Clinics swap pelvic sockets on one prosthetic hip, and this part is the flat interface that stays on the hip. Measure up the joint face from the hip's upper hinge, and across from the middle. On one side is the hip's bracket, 32 mm wide, whose flat face ends at 41.5 mm, with M4 threads 8.5 mm deep at ±12.5, 38. On the other is the socket's metal anchor, with M8 threads at 28 and 53 mm. The lower M8 bolt also passes the bracket; the upper one bears on this part alone. Two 6 mm dowels at ±10.5, 16 must enter both neighbours, with holes placed within 0.02 mm so that any hip fits any socket. In stance the hip's stop pulls the top away from the socket with up to 100 N·m. 200 a year, used outdoors.

The upper bolt lies above the bracket, so the plate has to reach past it and carry that bolt in bending. In stance the bolt pulls with about 100 N·m / 42 mm = 2.4 kN. The bracket pulls the other way, and can do so only through its two M4 screws, 15 mm below the bolt. On 44 × 6.35 mm less the two countersunk holes (208 mm³) that is about 170 MPa, against a yield of 240 MPa. But the pull comes at every step, and beside holes 6061-T6 lasts millions of steps only up to about 100 MPa. So the lower bolt, left out here, must take most of the pull. Tightened with 16 N·m to about 10 kN, it holds the bracket against 10 kN × 17 mm = 170 N·m by itself. As long as that bolt is tight, plain 6061-T6 plate is enough.

The outline is 44 × 55 mm with rounded corners and is cut by laser. Laser-cut holes are too rough for the dowels, so these are reamed on the mill, where the 0.02 mm position can be held. At 5.97 mm they grip the dowels, which stand 6.8 mm out on each side and remain with the hip. With each hole in a 0.02 mm zone, the spacing of two parts can differ by 0.04 mm. The bracket and the anchor are drawn with holes of 6.02 mm, about 0.01 mm over an m6 dowel. That falls 0.03 mm short, so as drawn not every hip will fit every socket. Before any are made, the designers of both are therefore asked to ream these holes to 6.06 mm, which leaves 0.048 mm over the thickest m6 dowel, of 6.012 mm.

Two countersunk M4 screws fix the plate to the bracket from the socket side. Their heads lie flush, so the anchor meets a flat face, and the plate stays on when the socket comes off. The M8 holes are 8.4 mm: the dowels locate and the bolts only clamp.

The model, in CadQuery:

```python
"""Connection plate."""

import cadquery as cq

DRIVE = 0.03
LEAD_IN = 0.3
PLATE_T = 6.35
PLATE_W = 44
PLATE_Z = (9, 64)
PLATE_BOLTS_Z, BRACKET_SCREW, HIP_DOWEL_AT = (28, 53), (12.5, 38), (10.5, 16)

HAND = (-1, 1)  # outer side, inner side

HIP_DOWEL_D = 6
HIP_DOWELS = [(s * HIP_DOWEL_AT[0], HIP_DOWEL_AT[1]) for s in HAND]

top = cq.Workplane("XY", origin=(0, 0, PLATE_T))
underside = cq.Workplane(cq.Plane(origin=(0, 0, 0), xDir=(-1, 0, 0), normal=(0, 0, -1)))

plate = (
    cq.Workplane("XY", origin=(0, PLATE_Z[0], 0))
    .box(PLATE_W, PLATE_Z[1] - PLATE_Z[0], PLATE_T, centered=(True, False, False))
    .edges("|Z and <Y").fillet(3)
    .edges("|Z and >Y").fillet(12)
)

# plate bolts
plate = plate.copyWorkplane(top).pushPoints([(0, z) for z in PLATE_BOLTS_Z]).hole(8.4)

# bracket screws, countersunk from the underside
plate = (
    plate.copyWorkplane(underside)
    .pushPoints([(s * BRACKET_SCREW[0], BRACKET_SCREW[1]) for s in HAND])
    .cskHole(4.3, 4.3 + 2 * 2.35, 90)
)

# hip dowels, reamed with a lead-in
plate = (
    plate.copyWorkplane(top)
    .pushPoints(HIP_DOWELS)
    .cskHole(HIP_DOWEL_D - DRIVE, HIP_DOWEL_D - DRIVE + 2 * LEAD_IN, 90)
)

result = plate
```
